This upright carries the door of a sealed bench cabinet, at its front corner. Measure x back from the face toward the door, y in from the outer side, z from mid-height.

- Moulded corners above and below: 35 mm square, faces 329.2 mm apart at x = 0 and opening 0.6 degrees each toward the back. Their spigots enter 20 mm and fill x 4 to 26.35, y 1.65 to 26.35.
- One 3.5 mm countersunk screw into each spigot, from the front, at y 14, z ±155.
- Two hinges, M4 screws at y 13, z ±59, ±89 and ±119, reaching 4 mm in. Pull 140 N per hinge, at a pin 2 mm outside the outer side; the leaves lie on the face as far as y 22.
- In the back face: a side panel at y 21.5, and a shelf upright at y 29.5 with a T foot 5.2 x 2 mm on a 2 mm neck, the foot lying 1.7 to 3.7 mm deep.
- The profile also serves rear posts, whose panel lies at x 10.5 in the inner face.
- Panel edges with seals: 5.6 mm over the ribs, squeezed 0.3 a side, 6.8 deep.
- 2,000 a year.

The hinge screws settle the section. Most walls can be 1.5 mm, but M4 threads need more, so the door-side wall is 4 mm and gives more than five turns. Prying raises 140 N to roughly 370 N over three screws, about 125 N each, which is light for that thread. Six holes are drilled 3.3 mm and tapped.

The rest is an extrusion in 6063-T6, 35 mm square. Panel grooves 5 mm wide and 7 deep stand in the back and inner faces; the inner one is there for the rear posts, so that one die does both jobs. The T-slot has a 2.4 mm mouth and a chamber 5.6 mm wide, ending 3.9 mm deep, which leaves the upright's foot 0.2 mm all round.

The 4 mm wall also takes the countersinks for the corner screws. Both ends are sawn at 0.6 degrees to lie flat on the corners, and the post is anodised after drilling.

CAD program (FreeCAD, mm):

```python
"""Hinge post."""

import FreeCAD as App
import Part
from FreeCAD import Vector
from math import radians, tan

SIZE = 400
FRAME = 35
HALF = SIZE / 2
OPENING = SIZE - 2 * FRAME
WALL, SCREW_WALL, GROOVE_W, GROOVE_DEEP = 1.5, 4, 5, 7
SIDE_GROOVE = 21.5
REAR_GROOVE = 10.5
T_WIDE, T_MOUTH, T_DEEP, T_AT = 5.6, 2.4, 3.9, 29.5
CLEAR = 3.8
SUNK = 8.4
DRAFT = 0.6
CORNER_W = FRAME + 0.4  # at the parting; the draft brings it down to FRAME
POST_L = SIZE - 2 * CORNER_W
SPIGOT_SCREW = (10, 14)
HINGE_Y = -HALF - 2
HINGE_Z = (-89, 89)
LEAF_HOLES = (-30, 0, 30)
LEAF_HOLE_AT = 15

length = POST_L
lean = DRAFT


def bar(x0, y0, x1, y1):
    """A rectangular bar along z, a little longer than the post."""
    return Part.makeBox(x1 - x0, y1 - y0, length + 2, Vector(x0, y0, -length / 2 - 1))


def nosed(x0, y0, x1, y1, r):
    """A bar with its long edge at x0, y0 rounded."""
    shape = bar(x0, y0, x1, y1)
    corner = [e for e in shape.Edges
              if abs(e.CenterOfMass.x - x0) < 1e-6 and abs(e.CenterOfMass.y - y0) < 1e-6]
    return shape.makeFillet(r, corner)


def groove_x(y):
    return FRAME - GROOVE_DEEP, y - GROOVE_W / 2, FRAME, y + GROOVE_W / 2


def groove_y(x):
    return x - GROOVE_W / 2, FRAME - GROOVE_DEEP, x + GROOVE_W / 2, FRAME


def hollow_section(outside, inside, grooves):
    void = inside
    for x0, y0, x1, y1 in grooves:
        void = void.cut(bar(x0 - WALL, y0 - WALL, x1 + WALL, y1 + WALL))
    section = outside.cut(void)
    for groove in grooves:
        section = section.cut(bar(*groove))
    return section.removeSplitter()


def end_section():
    """Square edge, a thick end wall for screws, two panel grooves and the upright's T-slot."""
    t_slot = [(FRAME - WALL, T_AT - T_MOUTH / 2, FRAME, T_AT + T_MOUTH / 2),
              (FRAME - T_DEEP, T_AT - T_WIDE / 2, FRAME - WALL, T_AT + T_WIDE / 2)]
    return hollow_section(nosed(0, 0, FRAME, FRAME, 1),
                          nosed(SCREW_WALL, WALL, FRAME - WALL, FRAME - WALL, 0.2),
                          [groove_x(SIDE_GROOVE), groove_y(REAR_GROOVE), *t_slot])


def leaning_ends():
    """The space between the two drafted end planes."""
    x0, x1 = -1, FRAME + 1
    z0 = length / 2 + x0 * tan(radians(lean))
    z1 = length / 2 + x1 * tan(radians(lean))
    outline = Part.makePolygon([Vector(x0, -1, -z0), Vector(x1, -1, -z1),
                                Vector(x1, -1, z1), Vector(x0, -1, z0), Vector(x0, -1, -z0)])
    return Part.Face(outline).extrude(Vector(0, FRAME + 2, 0))


SPIGOT_HOLES = [{"at": Vector(0, SPIGOT_SCREW[1], s * (OPENING / 2 - SPIGOT_SCREW[0])), "d": CLEAR, "depth": 6, "countersink": SUNK}
                for s in (-1, 1)]
HINGE_HOLES = [{"at": Vector(0, HALF + HINGE_Y + LEAF_HOLE_AT, z + dz), "d": 4, "depth": 8}
               for z in HINGE_Z for dz in LEAF_HOLES]
holes = SPIGOT_HOLES + HINGE_HOLES
along = Vector(1, 0, 0)

part = end_section().common(leaning_ends())
for hole in holes:
    part = part.cut(Part.makeCylinder(hole["d"] / 2, hole["depth"], hole["at"], along))
    if "countersink" in hole:
        sunk = hole["countersink"]
        part = part.cut(Part.makeCone(sunk / 2, 0, sunk / 2, hole["at"], along))

result = part.removeSplitter()
Part.show(result)
```
